Design the forearm of a palletizing robot. Datum is the elbow axis, with the arm level. The wrist pivot lies 1,350 mm ahead and the drive rod's pivot 495 mm behind, both at elbow height. The elbow sits in a fork 240 mm wide, on two journals with tapered roller bearings 60 × 95 × 23 mm and shaft seals. The drive rod's eye is 90 mm wide, on a pin stepped 56, 50 and 49 mm. The wrist hangs on a 50 mm pin in two bearings 50 × 90 × 28 mm, between ears 178 mm apart. Two cables of 8 and 10 mm, a 10 mm valve cable and a 16 mm air hose come up through the fork and go on to the wrist. Wrist and load weigh 254 kg; in a hard stop the rod may push or pull with an estimated 49 kN. Dusty hall, 600 a year.

At rest the wrist and load bend the arm with 254 × 9.81 × 1.35 = 3,400 N m at the elbow, fading to nothing at the tip. So the arm is a closed box, about 250 mm deep near the elbow and 118 mm at the tip, about 170 mm wide, with 10 mm walls. The lines run inside it.

Ductile iron is stiff and casts into this tapering hollow. The mould parts on the middle plane. Openings at the elbow, at the tip and in the sides hold the core; the side windows lie near mid-height, where they cost little bending stiffness.

The hubs are 230 mm wide, which leaves 5 mm to the fork on each side. Between them a slot 132 mm wide lets the lines in. The tail is a fork with 96 mm between its faces, and its two bores of 56 and 49 mm let each seat of the stepped pin press only over its own length. The bearing seats are finish-bored in line, in one clamping, after rough machining, so that opposite bearings share one axis.

The part in FreeCAD (millimetres):

```python
"""Upper arm."""

import math
import FreeCAD as App
import Part
from FreeCAD import Vector

UPPER_ARM = 1350
CRANK = 495
STOCK = 3
DRAFT = 1.5
LEAD_IN = 0.8
DRILL_POINT = 140
JIG_POINT = 118
TIGHT = 0.04
PITCH = {3: 0.5, 4: 0.7, 5: 0.8, 6: 1, 8: 1.25, 10: 1.5, 12: 1.75, 16: 2, 20: 2.5}
ELBOW_BEARING = (60, 95, 23)
PIN_BEARING = (50, 90, 28)
INNER_SEAL = (60, 85, 8)
SEAL_ROOM = 11
HUB_IN = 66
HUB_X = 115
ELBOW_X = HUB_X - SEAL_ROOM - ELBOW_BEARING[2]
PIN_HEAD = 56
PIN_TIP = 49
ROD_GAP = 48
TAIL_X = 115
TIP_X = 85
TIP_BEARING_X = 78
FORK_BOSS = 92
HUB_BOSS = 118
TIP_BOSS = 122
X, Y, Z, ORIGIN = Vector(1, 0, 0), Vector(0, 1, 0), Vector(0, 0, 1), Vector(0, 0, 0)
XY, XZ, YZ = App.Rotation(), App.Rotation(X, Z, -Y), App.Rotation(Y, Z, X)
SIDES = (-1, 1)


def rounded(*corners):
    """A polygon through corners (u, v) or (u, v, radius)."""
    points, edges, ends = [Vector(*c[:2]) for c in corners], [], []
    for k, (corner, p) in enumerate(zip(corners, points)):
        if not any(corner[2:]):
            ends.append((p,))
            continue
        back, on = (points[k - 1] - p).normalize(), (points[(k + 1) % len(points)] - p).normalize()
        half, radius = math.acos(back.dot(on)) / 2, corner[2]
        middle = p + (back + on).normalize() * (radius / math.sin(half) - radius)
        ends.append((p + back * (radius / math.tan(half)), middle, p + on * (radius / math.tan(half))))
    for k, end in enumerate(ends):
        edges.append(Part.LineSegment(ends[k - 1][-1], end[0]).toShape())
        if len(end) == 3:
            edges.append(Part.Arc(*end).toShape())
    return Part.Face(Part.Wire(edges))


def belt(*wheels):
    """The outline of a belt laid anticlockwise round circles (u, v, radius); a negative radius is a hollow."""
    runs, edges = [], []
    for (u, v, r), (u2, v2, r2) in zip(wheels, wheels[1:] + wheels[:1]):
        heading = math.atan2(v2 - v, u2 - u) - math.asin((r2 - r) / math.hypot(u2 - u, v2 - v))
        out = Vector(math.sin(heading), -math.cos(heading), 0)
        runs.append((Vector(u, v, 0) + out * r, Vector(u2, v2, 0) + out * r2))
    for (a, b), (c, _) in zip(runs, runs[1:] + runs[:1]):
        ahead, chord = (b - a).normalize(), (c - b).normalize()
        middle = b + (ahead + chord) * ((c - b).Length / 2 / (1 + ahead.dot(chord)))
        edges += [Part.LineSegment(a, b).toShape(), Part.Arc(b, middle, c).toShape()]
    return Part.Face(Part.Wire(edges))


def oblong(width, height, radius, u=0, v=0):
    return rounded(*[(u + a * width / 2, v + b * height / 2, radius) for a, b in ((1, -1), (1, 1), (-1, 1), (-1, -1))])


def laid(outline, plane, level):
    """An outline laid at a level over a plane."""
    return outline.transformed(App.Placement(plane.multVec(Z) * level, plane).toMatrix())


def placed(shape, at, way):
    """A shape moved to a point, with its z axis turned to way."""
    across = Vector(way.z, 0, way.x + way.y)
    return shape.transformed(App.Placement(Vector(at), App.Rotation(across, way.cross(across), way)).toMatrix())


def round_off(solid, plane, levels, radius):
    """Rounds the edges that lie in the given levels over a plane."""
    if not radius:
        return solid
    normal = plane.multVec(Z)
    rims = [e for e in solid.Edges if any(all(abs(p.dot(normal) - level) < 0.01 for p in e.discretize(3)) for level in levels)]
    return solid.makeFillet(radius, rims)


def slab(outline, plane, low, high, edge=0):
    """An outline extruded between two levels, with both rims rounded."""
    return round_off(laid(outline, plane, low).extrude(plane.multVec(Z) * (high - low)), plane, (low, high), edge)


def pad(wheels, plane, root, top, edge=0, draft=DRAFT):
    """A belt round wheels, extruded with draft from its root, with the top rim rounded."""
    inset = abs(top - root) * math.tan(math.radians(draft))
    outlines = [laid(belt(*wheels), plane, root), laid(belt(*[(u, v, r - inset) for u, v, r in wheels]), plane, top)]
    return round_off(Part.makeLoft([face.OuterWire for face in outlines], True, True), plane, (top,), edge)


def spun(profile, at=ORIGIN, way=Z):
    """A profile of (radius, height) or (radius, height, fillet) revolved about a line."""
    return placed(laid(rounded(*profile), XZ, 0).revolve(ORIGIN, Z, 360), at, way)


def boss(at, way, d, height, edge=4, draft=DRAFT):
    """A drafted round boss that rises from a point, d across at its top."""
    return spun([(0, 0), (d / 2 + height * math.tan(math.radians(draft)), 0), (d / 2, height, edge), (0, height)], at, way)


def faired(rows, count):
    """Rows at even steps, on curves that pass through the given ones without overshoot."""
    stations = [r[0] for r in rows]
    rates = [[(q - p) / (b[0] - a[0]) for p, q in zip(a, b)] for a, b in zip(rows, rows[1:])]
    slopes = [rates[0], *([2 * p * q / (p + q) if p * q > 0 else 0 for p, q in zip(a, b)] for a, b in zip(rates, rates[1:])), rates[-1]]
    for i in range(count):
        s = stations[0] + (stations[-1] - stations[0]) * i / (count - 1)
        k = max(j for j in range(len(rows) - 1) if stations[j] <= s)
        h = stations[k + 1] - stations[k]
        t = (s - stations[k]) / h
        yield [(1 + 2 * t) * (1 - t) ** 2 * a + t * (1 - t) ** 2 * h * p + t * t * (3 - 2 * t) * b + t * t * (t - 1) * h * q for a, b, p, q in zip(rows[k], rows[k + 1], slopes[k], slopes[k + 1])]


def lofted(rows, wall=0, crown=4, count=30):
    """A limb along Y through rows (station, x0, x1, low, high, corner radius), crowned toward its parting line; with wall, the room in it."""
    wires = []
    for station, x0, x1, low, high, radius in faired(rows, count):
        x0, x1, low, high, radius = x0 + wall, x1 - wall, low + wall, high - wall, max(radius - wall, 6)
        fall0, fall1 = (abs(x) * math.tan(math.radians(crown)) for x in (x0, x1))
        corners = [(x0, low + fall0, radius), (0, low), (x1, low + fall1, radius), (x1, high - fall1, radius), (0, high), (x0, high - fall0, radius)]
        wires.append(laid(rounded(*corners), XZ, -station).OuterWire)
    return Part.makeLoft(wires, True, False, False, 8)


class Cut:
    def __init__(self, kind, way, at, d, depth, inner=0, point=DRILL_POINT):
        self.kind, self.way, self.at, self.d = kind, way, at, d
        self.depth, self.inner, self.point = depth, inner, point


def facing(way, at, d, stock=STOCK + 1):
    return Cut("face", way, [Vector(p) + way * stock for p in at], d, stock)


def seat(way, at, d, depth):
    """A bore that fits, with a lead-in."""
    return Cut("seat", way, at, d, depth)


def bearing_seat(way, at, bearing, depth):
    """N7, for a pressed outer ring."""
    return seat(way, at, bearing[1] - TIGHT, depth)


def rim_break(way, at, d):
    """The square edge that facing leaves round a cast boss, d across, is chamfered."""
    return Cut("bevel", way, at, d + 2, LEAD_IN + 1, d)


def drilled(way, at, d, depth, point=DRILL_POINT):
    return Cut("drill", way, at, d, depth, 0, point)


def tapped(way, at, size, depth):
    return Cut("tap", way, at, size, depth, PITCH[size])


def grease_way(way, at, depth):
    """For a nipple M6"""
    return [tapped(way, [at], 6, 7), drilled(way, [at], 4, depth, JIG_POINT)]


def back_face(way, at, d=76):
    """The inner face of a fork's ear, cut through its pin bore."""
    return Cut("fork", way, at, d, 6)


def pilot_hole(cut):
    """The drill under a tapped hole: its size and depth."""
    return (cut.d - cut.inner, cut.depth + 2 * cut.inner) if cut.kind == "tap" else (cut.d, cut.depth)


def cutter(cut):
    """What a feature takes away, below z = 0."""
    r, inner, floor = cut.d / 2, cut.inner / 2, -cut.depth
    if cut.kind in ("drill", "tap"):
        d, depth = pilot_hole(cut)
        step = [(r, floor), (d / 2, floor)] if d < cut.d else []
        return spun([(0, 1), (r, 1), *step, (d / 2, -depth), (0, -depth - d / 2 / math.tan(math.radians(cut.point / 2)))])
    return spun({
        "seat": [(0, 0.5), (r + LEAD_IN + 0.5, 0.5), (r, -LEAD_IN), (r, floor), (0, floor)],
        "bevel": [(inner - LEAD_IN - 0.5, 0.5), (r, 0.5), (r, floor)],
    }.get(cut.kind, [(0, 0), (r, 0), (r, floor), (0, floor)]))


def machine(part, cuts):
    """Takes a list of features out of a part."""
    tools = [(cutter(cut), cut) for cut in cuts]
    return part.cut([placed(tool, p, cut.way) for tool, cut in tools for p in cut.at])


def fork_bores(y, outside, gap, d):
    """The faces and the pin bores of a fork."""
    return [cut for s, bore in zip(SIDES, (PIN_HEAD, PIN_TIP))
            for cut in (facing(X * s, [(s * outside, y, 0)], d), seat(X * s, [(s * outside, y, 0)], bore, outside - gap + 5), back_face(X * s, [(s * gap, y, 0)]))]


def fork_slot(y, gap, reach):
    """The slot of a fork, from beyond its pin to reach, with a boss on each inner face."""
    slot = slab(oblong(2 * gap + 6, 2 * abs(reach), 14, 0, y), XY, -200, 200)
    return slot.cut([boss((s * (gap + 8), y, 0), X * -s, 68, 8 + STOCK, 2) for s in SIDES])


def lock_screw_hole(x, y, radius, way=-Y):
    return tapped(way, [Vector(x, y, 0) + way * radius], 10, radius - 20)


UPPER_ARM_ROWS = [(-350, -74, 74, 50, 140, 28), (-280, -77, 77, 56, 212, 34), (-210, -79, 79, 62, 290, 38), (-130, -80, 80, 68, 322, 40), (85, -82, 82, 76, 312, 42), (300, -84, 84, 80, 283, 44),
                  (540, -85, 85, 66, 245, 46), (800, -82, 82, 24, 197, 46), (1050, -78, 78, -20, 143, 44), (1250, -76, 76, -54, 94, 38), (UPPER_ARM, -76, 76, -59, 59, 26)]
UPPER_ARM_WALL = 10
UPPER_ARM_CLAMP = Vector(0, 130, 250)
ELBOW_NIPPLES = [(s * (ELBOW_X - 3), 0, -71.5) for s in SIDES]
WINDOWS = [((0, 222), (170, 208)), ((448, 172), (628, 144))]
DRESS_BOSSES = [(115, -313, 122), (115, -117, 112), (90, 714, 155), (90, 706, 97), (84, 1201, 56), (84, 1190, -2)]  # half width, y, z
DRESS_PADS = [(90, (358, 204), (354, 160)), (84, (1136, 62), (1128, 20))]
HUMP_PAD = (-66, 287)


def upper_arm_casting():
    saddle = [(-CRANK, 0, 63), (-385, -14, -42), (-118, -16, -44), (0, 0, 73), (135, 6, -58), (284, 102, 16), (276, 122, 16), (-322, 102, 58)]
    blend = rounded((-102, -10), (102, -10), (102, -3), (87, 4, 22), (76, 52), (-76, 52), (-87, 4, 22), (-102, -3))
    hump = [(HUMP_PAD[0] + a * 20, HUMP_PAD[1] + b * 6, 5) for a, b in ((1, -1), (1, 1), (-1, 1), (-1, -1))]

    arm = lofted(UPPER_ARM_ROWS)
    left, right = [pad(saddle, YZ, 0, s * (HUB_X - 3), 10) for s in SIDES]
    bridge = Part.makeLoft([laid(blend.translated(Vector(0, z, 0)), XZ, -y).OuterWire for y, z in ((-310, 125), (-225, 156), (284, 137))], True, True)
    hub = left.fuse(right).fuse(bridge)
    hub = hub.common(slab(rounded((130, -600), (130, 170), (66, 320), (-66, 320), (-130, 170), (-130, -600)), XY, -100, 200))
    arm = arm.fuse(hub).removeSplitter()
    for s in SIDES:
        arm = arm.fuse([boss((s * 100, y, 0), X * s, d, x + STOCK - 100, 2) for y, d, x in ((0, HUB_BOSS, HUB_X), (-CRANK, FORK_BOSS, TAIL_X))])
        arm = arm.fuse(boss((0, UPPER_ARM, 0), X * s, TIP_BOSS, TIP_X + STOCK, 6))
        arm = arm.fuse([boss((s * (x - 16), y, z), X * s, 30, 16, 3, 20) for x, y, z in DRESS_BOSSES])
        arm = arm.fuse([pad([(*a, 20), (*b, 20)], YZ, s * (x - 14), s * x, 3, 15) for x, a, b in DRESS_PADS])
        arm = arm.fuse(pad(hump, YZ, s * 72, s * 83, 2, 10))
    arm = arm.removeSplitter()

    room = lofted(UPPER_ARM_ROWS, UPPER_ARM_WALL)
    arm = arm.cut(room.common(slab(rounded((100, -300), (100, 1220), (30, 1300), (-30, 1300), (-100, 1220), (-100, -300)), XY, -100, 400)))
    arm = arm.cut(slab(belt((-392, 56, 14), (-92, 56, 14), (0, 0, -80), (92, 92, 14), (180, 100, 14), (170, 116, 12), (-322, 102, 44)), YZ, -98, 98, 10))
    arm = arm.cut(slab(oblong(2 * HUB_IN, 330, 36, 0, 5), XY, -100, 110))  # cable way from the lower arm
    arm = arm.cut(slab(oblong(96, 110, 26, 0, -318), XY, 0, 70))
    arm = arm.cut(slab(oblong(84, 106, 26, 0, 221), XZ, 170, 330))
    arm = arm.cut(slab(oblong(88, 190, 26, 0, UPPER_ARM), XY, -100, 34))  # cable way to the wrist
    arm = arm.cut(fork_slot(-CRANK, ROD_GAP, 90))
    arm = arm.cut([slab(belt((*a, 35), (*b, 35)), YZ, -100, 100) for a, b in WINDOWS])
    arm = arm.cut([pad([(*a, 43), (*b, 43)], YZ, s * 88, s * 76, draft=38) for a, b in WINDOWS for s in SIDES])
    arm = arm.fuse(boss(UPPER_ARM_CLAMP + Z * 51, -Z, 28, 51, 3, 6))
    arm = arm.cut([Part.makeCylinder(d / 2, 260, Vector(-130, y, 0), X) for y, d in ((-CRANK, 44), (0, 79), (UPPER_ARM, 82))])
    return arm.removeSplitter()


UPPER_ARM_CUTS = [
    *fork_bores(-CRANK, TAIL_X, ROD_GAP, 98),
    *[rim_break(X * s, [(s * x, y, 0)], d) for s in SIDES for x, y, d in ((TAIL_X, -CRANK, FORK_BOSS), (HUB_X, 0, HUB_BOSS), (TIP_X, UPPER_ARM, TIP_BOSS))],
    *[cut for s in SIDES for cut in (facing(X * s, [(s * HUB_X, 0, 0)], 124), bearing_seat(X * s, [(s * HUB_X, 0, 0)], ELBOW_BEARING, HUB_X - ELBOW_X),
                                     seat(X * s, [(s * ELBOW_X, 0, 0)], INNER_SEAL[1], ELBOW_X - HUB_IN + 1),
                                     facing(X * s, [(s * TIP_X, UPPER_ARM, 0)], 128), bearing_seat(X * s, [(s * TIP_X, UPPER_ARM, 0)], PIN_BEARING, TIP_X - TIP_BEARING_X + PIN_BEARING[2]))],
]
UPPER_ARM_HOLES = [
    lock_screw_hole(80, -CRANK, 61), tapped(-Z, [UPPER_ARM_CLAMP], 6, 11), *[cut for p in ELBOW_NIPPLES for cut in grease_way(-Z, p, 31)],
    *[tapped(X * s, [(s * x, y, z) for x, y, z in DRESS_BOSSES] + [(s * x, *p) for x, *pair in DRESS_PADS for p in pair], 10, 24) for s in SIDES],
]
blank = upper_arm_casting()
cuts = UPPER_ARM_CUTS + UPPER_ARM_HOLES

result = machine(blank, cuts)
Part.show(result)
```
